Design the trim round the right stick and the key beside it, on the face of a toy gamepad. It frames both and hides the gap round the stick's ball.

Take the stick's axis at the gamepad's face as datum; x to the right, y away from the player.
- Recess for the trim: 0.95 mm deep. It runs round two circles joined by tangents, radius 14.9 at (0, 0) and 10.5 at (-17.2, -21.7). A bead 0.5 mm high surrounds it.
- Stick: a ball of 8 mm radius, centred 4 mm under the face. Its head is 15.8 mm across and dips to 5.2 mm above the face when tilted. The ball comes in from behind, and the head is glued on last, from the front, when the trim is in place.
- Key: 12.8 mm across at (-17.5, -22.3), moving square to the face.
- A 3 mm hole in the recess at (-10, -12) can take a moulding scar.

Thumbs rub over it. 100,000 a year.

One plate covers both controls. It is 1.4 mm thick, fills the recess with 0.1 mm of play, and ends at 0.45 mm, just under the bead, so no edge catches a thumb. I mould it in ABS and glue it in.

Round the stick a cone rises to 2.6 mm. The tilted head comes down to 5.2 mm, so 2.6 mm remain between them. The opening is 15.6 mm wide. At the underside of the cone's lip the ball is 11.8 mm across, which leaves about 1.9 mm all round for it to turn. The cone is hollow underneath and has much the same wall as the plate, so its face doesn't sink.

The key's hole is 13.3 mm, 0.25 mm clear all round. Four shallow panels, sunk 0.25 mm into the plate, decorate the stick's ring.

The visible face should have no gate mark, so the plate is fed from behind, over the 3 mm hole that takes the scar.

The model, in build123d:

```python
"""Right surround. The origin lies on the gamepad's face, 34 mm to the left of the stick's axis and 18 mm nearer the player; z points out of the face."""

import math
from build123d import *

DRAFT = 0.7


def tan(degrees):
    return math.tan(math.radians(degrees))


def polar(r, degrees):
    return r * math.cos(math.radians(degrees)), r * math.sin(math.radians(degrees))


def grown(outline, by):
    """The polygon with every side moved outward."""
    turn = math.copysign(1, sum(a[0] * b[1] - a[1] * b[0] for a, b in zip(outline, outline[1:] + outline[:1])))
    corners = []
    for k, corner in enumerate(outline):
        before, here, after = Vector(outline[k - 1]), Vector(corner), Vector(outline[(k + 1) % len(outline)])
        n, m = (way.normalized().cross(Vector(0, 0, turn)) for way in (here - before, after - here))
        moved = here + (n + m) * (by / (1 + n.dot(m)))
        corners.append((moved.X, moved.Y))
    return corners


def drafted(outline, z0, z1, draft=DRAFT, plane=Plane.XY):
    """A prism that has the outline at z0 and narrows toward z1; a negative draft widens it."""
    a, b = ([plane.from_local_coords((u, v, z)) for u, v in points] for points, z in ((outline, z0), (grown(outline, -abs(z1 - z0) * tan(draft)), z1)))
    return Solid(Shell([Face(Wire.make_polygon(corners)) for corners in (a, b, *[(a[k - 1], a[k], b[k], b[k - 1]) for k in range(len(a))])])).fix()


def post(x, y, d, z0, z1, draft=-DRAFT):
    """A round boss or hole of diameter d at z0, which widens toward z1; a positive draft narrows it."""
    plane, length = Plane((x, y, z0), z_dir=(0, 0, z1 - z0)), abs(z1 - z0)
    return Solid.make_cone(d / 2, d / 2 - length * tan(draft), length, plane) if draft else Solid.make_cylinder(d / 2, length, plane)


def turned(profile, plane=Plane.XY):
    """A profile (r, z) revolved about the plane's normal."""
    face = Face(Wire.make_polygon([plane.from_local_coords((r, 0, z)) for r, z in profile]))
    return Solid.revolve(face, 360, Axis(plane.origin, plane.z_dir))


def round_about(solids, count, start=0):
    return [s.rotate(Axis.Z, start + 360 * k / count) for k in range(count) for s in solids]


INLAY = 0.95
STICK_AT = (34, 18)
ARM_KEY_AT = (16.5, -4.3)
ARM_KEY_D = 12.8


def round_hull(circles, grow, z0, z1):
    """A plate whose outline runs round the circles (x, y, r), which are listed anticlockwise."""
    normals = [math.degrees(math.atan2(b[1] - a[1], b[0] - a[0]) - math.acos((a[2] - b[2]) / math.dist(a[:2], b[:2]))) for a, b in zip(circles, circles[1:] + circles[:1])]
    on = lambda k, angle: Vector(*circles[k % len(circles)][:2], z0) + polar(circles[k % len(circles)][2] + grow, angle)
    edges = [edge for k, (a, b) in enumerate(zip(normals[-1:] + normals, normals)) for edge in (Edge.make_three_point_arc(on(k, a), on(k, a + (b - a) % 360 / 2), on(k, b)), Edge.make_line(on(k, b), on(k + 1, b)))]
    return Solid.extrude(Face(Wire(edges)), (0, 0, z1 - z0))


def surround_plate(grow, z0, z1):
    return round_hull([(*STICK_AT, 14.8), (ARM_KEY_AT[0] + 0.3, ARM_KEY_AT[1] + 0.6, 10.4)], grow, z0, z1)


side = 1

with BuildPart() as surround:
    add(surround_plate(0, -INLAY, 0.45))
    add(turned([(0, 0), (12, 0), (9, 2.6), (0, 2.6)]).translate((*STICK_AT, 0)))
    add([turned([(0, -2), (10.2, -2), (10.1, -0.2), (8.2, 1.4), (7.8, 1.4), (7.8, 3), (0, 3)]).translate((*STICK_AT, 0)), post(*ARM_KEY_AT, ARM_KEY_D + 0.5, -2, 1, 0)], mode=Mode.SUBTRACT)
    add([panel.translate((*STICK_AT, 0)) for panel in round_about([drafted([(11.3, -2), (13.9, -2.4), (13.9, 2.4), (11.3, 2)], 0.2, 3, -5)], 4, 45)], mode=Mode.SUBTRACT)  # sunk panels round the stick
    if side < 0:
        mirror(about=Plane.YZ, mode=Mode.REPLACE)

result = surround.part
```
